- Blade that carries a 300 mm wafer (0.775 thick, 128 g) in and out of a pod.
- Datum: the wrist's axis, x toward the wafer, whose middle is at 290.
- Pod: wafers at 10 pitch, side supports 250 apart. Blade and fittings together: under 3.5 thick.
- Mount: flat plate 80 wide, x 60 to 110, with M4 threads at x 72 and 98, y ±26.
- Pads with 3 mm stems, 2 long: (170, 0), (360, ±97.5).
- Edge fences with like stems, 1.25 high and 8 across: (410.3, ±97.4), (138.6, ±32.2).
- Flat sensor 20 x 12 x 2, looking up, centred at (144, 0).
- It also lifts wafers off a chuck 90 across, under their middle.
- Clean, may not shed metal near the wafer; sag under 0.5.
- 40 a year.

The fences take 1.25 of the 3.5, so the blade can be 2.2 thick. At that thickness stiffness decides the material. Each front pad carries 0.4 N, 250 out from the mount. Even if its arm were only 25 wide all the way, it would sag 0.4 x 250³/(3 x 350,000 x 22) = 0.27 mm in alumina, and about 0.23 more under its own weight. The real blade is wider for its first 80, so it stays under 0.5. Aluminium would give about 1.4 from the wafer alone. Alumina is also hard, clean and not a metal.

It is cut from cast tape, fired, and ground flat on both faces, since firing warps thin sheet. The stem and screw holes are diamond-drilled after firing: as fired, their places can be 1% out, which is 3 over the fences' circle of 309.5, and the wafer has only 1.5 of play between the fences.

The blade is 220 wide, 15 inside the pod's supports on each side. A gap of 170 between the arms passes the chuck with 40 to spare on each side. Large radii, 70 and 80, lead from the 80 wide root into the arms, because ceramic breaks from sharp corners.

Stem holes are 3.1, for glue. The sensor's window has 0.2 of room a side, because it stays as fired. Four 4.5 holes take the M4 screws.

The model, in CadQuery:

```python
"""Fork. 3.45 thick over its fences and 220 wide: it passes between wafers at 10 pitch and shelf tips 250 apart."""

import math
import cadquery as cq

CLEARANCE_D = {2.5: 2.9, 3: 3.4, 4: 4.5, 5: 5.5, 6: 6.6, 8: 9}


def about(half, middle=0):
    return middle - half, middle + half


def grown(span, by):
    return span[0] - by, span[1] + by


WAFER_D = 300
FORK_REACH, FORK_T, FORK_W, FORK_GAP, FORK_ROOT, FORK_ROOT_W, FORK_TIP = 290, 2.2, 220, 170, (60, 110), 80, 130
PAD_HOLE_D = 3.1
WRIST_PLATE_T = 8.7
FORK_PADS = [(FORK_REACH - 120, 0), *[(FORK_REACH + 70, y) for y in about(97.5)]]
WAFER_POCKET_D = WAFER_D + 1.5
FENCE_D = 8
FENCE_ANGLES = (*about(39), *about(12, 180))
FENCE_R = (WAFER_POCKET_D + FENCE_D) / 2
FORK_FENCES = [
    (FORK_REACH + FENCE_R * math.cos(math.radians(angle)), FENCE_R * math.sin(math.radians(angle)))
    for angle in FENCE_ANGLES
]
WAFER_SENSOR_X = (134, 154)
WAFER_SENSOR_Y = about(6)
WAFER_SENSOR_GAP = 0.2  # a side: the window is left as fired, and epoxy fills the gap
FORK_SCREW_D = 4
FORK_SCREWS = [(x, y) for x in grown(FORK_ROOT, -12) for y in about(26)]

grinding_stock = 0

tip, zs = FORK_REACH + FORK_TIP, grown((WRIST_PLATE_T, WRIST_PLATE_T + FORK_T), grinding_stock)
thickness = zs[1] - zs[0]
half = [
    (FORK_ROOT[0], FORK_ROOT_W / 2, 4),
    (FORK_ROOT[1] + 15, FORK_ROOT_W / 2, 20),
    (FORK_REACH - 85, FORK_W / 2, 70),
    (tip, FORK_W / 2, 11),
    (tip, FORK_GAP / 2, 11),
    (FORK_REACH - 100, FORK_GAP / 2, 80),
]

# The workplane is the top face
fork = (
    cq.Workplane("XY", origin=(0, 0, zs[1]))
    .polyline([(x, -y) for x, y, _ in half] + [(x, y) for x, y, _ in half[::-1]])
    .close()
    .extrude(-thickness)
)
for x, y, radius in half:
    fork = (
        fork.edges("|Z")
        .filter(lambda e: abs(e.Center().x - x) < 0.01 and abs(abs(e.Center().y) - y) < 0.01)
        .fillet(radius)
    )

# Holes for the pads and fences
fork = fork.pushPoints(FORK_PADS + FORK_FENCES).hole(PAD_HOLE_D)

# Window for the wafer sensor
window_x, window_y = grown(WAFER_SENSOR_X, WAFER_SENSOR_GAP), grown(WAFER_SENSOR_Y, WAFER_SENSOR_GAP)
window = (
    cq.Workplane("XY", origin=(sum(window_x) / 2, sum(window_y) / 2, zs[0]))
    .rect(window_x[1] - window_x[0], window_y[1] - window_y[0])
    .extrude(thickness)
    .edges("|Z")
    .fillet(3)
)
fork = fork.cut(window)

# Screw holes in the root
result = fork.pushPoints(FORK_SCREWS).hole(CLEARANCE_D[FORK_SCREW_D])
```
